At either end of a servo motor's rotor, material must come off to balance it for 6,300 rpm, and this part provides that material. It sits on a 15.03 mm steel shaft against the end of a magnet-carrying core; the magnets' outer faces are at 35 mm diameter, and a glass band with that bore is wound over magnets and part together. It must not lead the magnets' field round their ends, and it has to stay tight at about 130 °C. There is 5 mm of length for it, and 4,000 are needed each year.

A steel ring would short-circuit the magnets at their ends, so this one is brass. It also turns and drills easily, and it is dense, so a small hole removes useful mass.

The ring is 35 mm across, level with the magnets, and gives the band a smooth bed. The 15 mm bore is 0.03 tight on the shaft. Brass outgrows steel by about 9 millionths per degree, so 110 K of warming costs about 0.015 mm and the fit still holds.

It is 4 mm thick and has twelve 2.5 mm holes on a 28 mm circle. Balancing means opening the nearest hole with a flat-ended cutter, stopped 3.8 mm deep: the point of a 4 mm drill would run 1.2 mm on into the core and its magnets. Opened to 4 mm across, the hole loses 0.25 g at 14 mm radius, or 3.5 g mm, and keeps 1.5 mm of wall to the outside. The balancer never has to start a hole on a blank face. The edges of the rim and the bore are broken by 0.3 mm; those of the holes are not.

The model, in CadQuery:

```python
"""Balance ring."""

import cadquery as cq

EDGE_BREAK = 0.3
CORE_BORE = 15
RING_D, RING_T = 35, 4
RING_HOLES, RING_HOLE_D, RING_PCD = 12, 2.5, 28  # opened as needed to balance


result = (
    cq.Workplane("XY")
    .circle(RING_D / 2)
    .circle(CORE_BORE / 2)
    .extrude(RING_T)
    .edges("%CIRCLE")
    .chamfer(EDGE_BREAK)
    .cut(
        cq.Workplane("XY")
        .polarArray(RING_PCD / 2, 0, 360, RING_HOLES)
        .circle(RING_HOLE_D / 2)
        .extrude(RING_T)
    )
)
```
